Between a valve actuator's motor and its next gear stage runs a short intermediate shaft, at about 852 rpm in either direction. It gets up to 2.6 N m from a pressed-on wheel and passes this to a 42-tooth wheel of module 1, shift -0.3, on an axis 27 mm away.

Two 698 bearings (8 x 19 x 6 mm) carry it. They are pressed on the shaft and slide into blind seats whose floors are 35 mm apart; the shaft needs 0.3 mm of end float. From the first floor, the pressed-on wheel occupies 6 to 15 mm and has a 10 mm bore with two flats 8 mm apart. The driven wheel lies from 17 to 25 mm.

Gear oil surrounds it. Plan for 3,000 shafts a year.

Little length is free, so the pinion is part of the shaft and also the shoulder for the wheel. Centres of 27 mm leave 54 - 42 = 12 teeth, shifted out by 0.3 to a tip of 14.6 mm. They run from 15 to 26 mm and cover the driven wheel with 1 to 2 mm to spare at each side.

The wheel's seat is 10.03 mm across with flats 8.02 mm apart, for a light press. Both ends are ground to 8.008 mm for the bearings. Shoulders place them 34.7 mm apart over their outer faces, which leaves the 0.3 mm of float.

Strength does not set the size: 2.6 N m / 6 mm = 430 N at the pinion, and bending at its 10.1 mm root is about 30 MPa. Tooth wear matters more, since the pinion turns 3.5 times for each turn of its wheel. Hence 16MnCr5, turned, milled and hobbed, then case-hardened and ground.

The model, in build123d:

```python
"""Lay pinion shaft, along z; the floor of the first bearing seat is at z = -64."""

from math import acos, cos, degrees, pi, radians, sin, tan
from build123d import *

def polar(radius, angle, about=(0, 0)):
    return (about[0] + radius * cos(radians(angle)), about[1] + radius * sin(radians(angle)))


def profile(start, outside, inside=(), edge=0.5):
    """Half section (r, z) of a turned piece from steps (diameter, up to z), its outer corners chamfered except at grooves."""
    def run(steps):
        ends = [start] + [z for _, z in steps]
        return [(d / 2, z) for (d, _), low, high in zip(steps, ends, ends[1:]) for z in (low, high)]

    ends = [start] + [z for _, z in outside]
    grooves = [z for a, b, c, low in zip(outside, outside[1:], outside[2:], ends[1:]) if b[0] < min(a[0], c[0]) and b[1] - low < 3.5 for z in (low, b[1])]
    corners, points = run(outside) + run(inside or [(0, outside[-1][1])])[::-1], []
    for a, b, c in zip(corners[-1:] + corners, corners, corners[1:] + corners[:1]):
        before, after = Vector(a) - Vector(b), Vector(c) - Vector(b)
        short, long = sorted((before, after), key=lambda way: way.length)
        if not b[0] or b[1] in grooves or after.cross(before).Z <= 0:
            legs = [Vector()]
        elif short.X and short.length < 0.4:  # a low step is a lead-in
            legs = [long.normalized() * min(0.5, round(0.3 * long.length, 1))]
        else:
            legs = [way.normalized() * round(min(edge, 0.3 * short.length), 1) for way in (before, after)]
        points += [(b[0] + leg.X, b[1] + leg.Y) for leg in legs]
    return points


FLATS_D = 10
FLATS_AF = 8.02
STAGE_MODULE = 1
STAGE_PINION = 12
STAGE_WIDTH = 8
SHIFT, BACKLASH = 0.3, 0.08  # pinions are shifted out and their wheels in
PLATE_X = -58
SPUR_WALL = -35


def tip_diameter(module, teeth, shift=0):
    return module * (teeth + 2 + 2 * shift)


STAGE_TIP = tip_diameter(STAGE_MODULE, STAGE_PINION, SHIFT)
STAGE_1, STAGE_2 = PLATE_X + 1, PLATE_X + 11  # z where the teeth of the pressed-on and the driven wheel start
SMALL_SEAT = 8.008
WHEEL_SEAT = FLATS_D + 0.03
LAY_PINION = (STAGE_1 + STAGE_WIDTH, STAGE_2 + STAGE_WIDTH + 1)
LAY_SHAFT = profile(PLATE_X - 6, [(SMALL_SEAT, PLATE_X), (WHEEL_SEAT, LAY_PINION[0]), (STAGE_TIP, LAY_PINION[1]), (9.8, SPUR_WALL - 0.3), (SMALL_SEAT, SPUR_WALL + 5.7)], edge=0.3)


def section(points):
    """An outline (r, z) in a plane through the axis; a third number rounds that corner."""
    with BuildSketch(Plane.XZ) as sketch:
        Polygon(*[p[:2] for p in points], align=None)
        for r, z, radius in (p for p in points if len(p) == 3):
            fillet(sketch.vertices().sort_by_distance((r, z))[0], radius)
    return sketch.sketch


def turned(*points):
    """A solid of revolution about z from its outline (r, z), closed along the axis."""
    with BuildPart() as solid:
        revolve(section([(0, points[0][1]), *points, (0, points[-1][1])]), Axis.Z)
    return solid.part


def rod(radius, low, high):
    return turned((radius, low), (radius, high))


def brick(x, y, z):
    return Solid.make_box(x[1] - x[0], y[1] - y[0], z[1] - z[0], Plane((x[0], y[0], z[0])))


def flats(low, high, across, count=2):
    """What is milled off a shaft to leave its flats."""
    return [Rot(0, 0, k * 360 / count) * brick((-10, 10), (across / 2, 10), (low, high)) for k in range(count)]


def flank(module, teeth, shift, backlash, low, high):
    """Three points (radius, half angle) of an involute tooth between two radii."""
    pitch = module * teeth / 2
    base, involute = pitch * cos(radians(20)), lambda a: tan(a) - a
    half = (module * (pi / 2 + 2 * shift * tan(radians(20))) - backlash) / 2 / pitch + involute(radians(20))
    low = max(low, base)
    return [(r, degrees(half - involute(acos(base / r)))) for r in (low, low + 0.4 * (high - low), high)]


def gear(module, teeth, shift, z=0, backlash=BACKLASH, addendum=1.1, dedendum=1.25):
    """Outline of an involute gear with a tooth on +x; its tips stand a little over the turned blank."""
    root = module * (teeth / 2 + shift - dedendum)
    side = flank(module, teeth, shift, backlash, root + 0.25 * module, module * (teeth / 2 + shift + addendum))
    foot = (root, min(side[0][1] + degrees(0.2 * module / root), 170 / teeth))
    edges = []
    for middle in (k * 360 / teeth for k in range(teeth)):
        rising, falling = ([(*polar(r, middle + way * a), z) for r, a in [foot, *side]] for way in (-1, 1))
        edges += [Edge.make_line(*rising[:2]), Edge.make_three_point_arc(*rising[1:]), Edge.make_line(rising[-1], falling[-1]), Edge.make_three_point_arc(*falling[:0:-1]),
                  Edge.make_line(falling[1], falling[0]), Edge.make_line(falling[0], (*polar(root, middle + 360 / teeth - foot[1]), z))]
    return Face(Wire(edges))


def tooth_gaps(module, teeth, shift, low, high):
    """What the hob takes out of a blank between two heights."""
    with BuildPart() as gaps:
        add(rod(module * (teeth / 2 + 3), low, high))
        extrude(gear(module, teeth, shift, low), high - low, dir=(0, 0, 1), mode=Mode.SUBTRACT)
    return gaps.part


with BuildPart() as shaft:
    revolve(section(LAY_SHAFT), Axis.Z)
    add(tooth_gaps(STAGE_MODULE, STAGE_PINION, SHIFT, *LAY_PINION), mode=Mode.SUBTRACT)
    add(flats(PLATE_X, LAY_PINION[0], FLATS_AF), mode=Mode.SUBTRACT)

result = shaft.part
```
